A servo reads its output angle with a potentiometer, and this small piece joins the two shafts without any play that could upset the reading.

The output gear has a hexagonal socket facing down: 5.00 mm across flats, 3 mm deep, with one corner 1 mm longer than the rest. Call the socket's mouth z = 0 and let the long corner point to -x. The potentiometer's shaft comes up on the same axis and ends at z = 2.8 mm. It is 3 mm in diameter with a flat that leaves 2.3 mm, and the flat faces +y.

The piece stays in the gear when the shaft is drawn out, and must not go in the wrong way round. It carries only the potentiometer's friction, over 180° of travel, near grease, at -10 to 50 °C. We use 30,000 a year.

Play matters here and strength hardly does, so I mould it in acetal, which yields a little in a press fit and stands grease.

Outside it is the socket's own hexagon, long corner included, so it cannot be turned to a wrong angle. At 5.04 mm across flats it has 0.04 mm of grip in the steel and stays there. A 0.3 mm chamfer round the leading end starts it in the socket. Upside down the hexagon still matches, so the outline alone lets the piece in the wrong way round, with the flat of its hole to -y, and the shaft then does not enter. At 30,000 a year it is not enough that the fitter looks for that chamfer. So the piece is pressed in with a punch that is keyed to the gear and has a D-shaped pin, 2.9 mm in diameter with a flat to +y that leaves 2 mm. On that pin an upside-down piece has its long corner toward +x, and stops at the socket.

The D-shaped hole is 0.08 mm larger than the shaft, and the press fit uses up half of that: the steel pushes the thin wall inward, and the hole closes by about the 0.04 mm of grip. About 0.04 mm is left in the gear, so the shaft enters easily; a hole only 0.04 mm larger would have nothing left. The play in rotation is taken out by two small ribs on the hole's flat, 1.4 mm apart. They stand 0.1 mm into the shaft's flat and are meant to crush as it goes in. If the cone cut them off square at z = 0.4 mm, the square end of the shaft's flat would shave them instead. So they slope from nothing at z = 0.4 mm to their full height at z = 1 mm. Being spread to both sides of the centre, they resist turning either way.

A cone at the mouth guides the shaft in blind during assembly. The length of 3 mm fills the socket, and between the chamfered ends the thinnest wall is 0.98 mm.

The part in FreeCAD (millimetres):

```python
"""Coupling. Keyed hexagon, pressed in the output gear; two crush ribs in its D-hole bear on the flat of the potentiometer's shaft."""

import math
import FreeCAD as App
import Part
from FreeCAD import Vector


def polar(radius, degrees):
    return Vector(radius * math.cos(math.radians(degrees)), radius * math.sin(math.radians(degrees)), 0)


SOCKET_AF = 5
SOCKET_KEY = 1
SOCKET_DEPTH = 3
COUPLING_GRIP, COUPLING_PLAY, CRUSH, CRUSH_RIB_W, CRUSH_RIB_PITCH = 0.04, 0.08, 0.1, 0.4, 1.4  # the press fit uses up half the play
RIB_FOOT_Z, RIB_FULL_Z = 0.4, 1  # the crush ribs slope up from the cone's end to their full height
POT_SHAFT_D = 3
POT_FLAT = 2.3


def socket_corners(across_flats):
    return [polar(across_flats / math.sqrt(3) + SOCKET_KEY * (angle == 180), angle) for angle in range(0, 360, 60)]


def pot_shaft_section(play):
    radius = (POT_SHAFT_D + play) / 2
    flat = POT_FLAT - POT_SHAFT_D / 2 + play / 2
    half_width = math.sqrt(radius**2 - flat**2)
    left, right = Vector(-half_width, flat, 0), Vector(half_width, flat, 0)
    arc = Part.Arc(left, Vector(0, -radius, 0), right).toShape()
    return Part.Face(Part.Wire([arc, Part.LineSegment(right, left).toShape()]))


corners = socket_corners(SOCKET_AF + COUPLING_GRIP)  # fits upside down too, which the punch's D-shaped pin prevents
coupling = Part.Face(Part.makePolygon(corners + corners[:1])).extrude(Vector(0, 0, SOCKET_DEPTH))
coupling = coupling.makeChamfer(0.3, [e for e in coupling.Edges if e.CenterOfMass.z > SOCKET_DEPTH - 0.01])

hole = pot_shaft_section(COUPLING_PLAY).extrude(Vector(0, 0, SOCKET_DEPTH))
for x in (-CRUSH_RIB_PITCH / 2, CRUSH_RIB_PITCH / 2):
    rib_centre = Vector(x, POT_FLAT - POT_SHAFT_D / 2 - CRUSH + CRUSH_RIB_W / 2, 0)
    hole = hole.cut(Part.makeCylinder(CRUSH_RIB_W / 2, SOCKET_DEPTH, rib_centre))
coupling = coupling.cut(hole)
coupling = coupling.cut(Part.makeCone(POT_SHAFT_D / 2 + 0.3, POT_SHAFT_D / 2 - 0.1, 0.4))

# slope of the ribs; the wedge that cuts it runs on past their crests
foot, crest = POT_FLAT - POT_SHAFT_D / 2 + COUPLING_PLAY / 2, POT_FLAT - POT_SHAFT_D / 2 - CRUSH
wedge_width = CRUSH_RIB_PITCH + CRUSH_RIB_W
wedge = [
    Vector(-wedge_width / 2, y, z)
    for y, z in ((foot, RIB_FOOT_Z), (2 * crest - foot, 2 * RIB_FULL_Z - RIB_FOOT_Z), (2 * crest - foot, RIB_FOOT_Z))
]
coupling = coupling.cut(Part.Face(Part.makePolygon(wedge + wedge[:1])).extrude(Vector(wedge_width, 0, 0)))

result = coupling.removeSplitter()
Part.show(result)
```
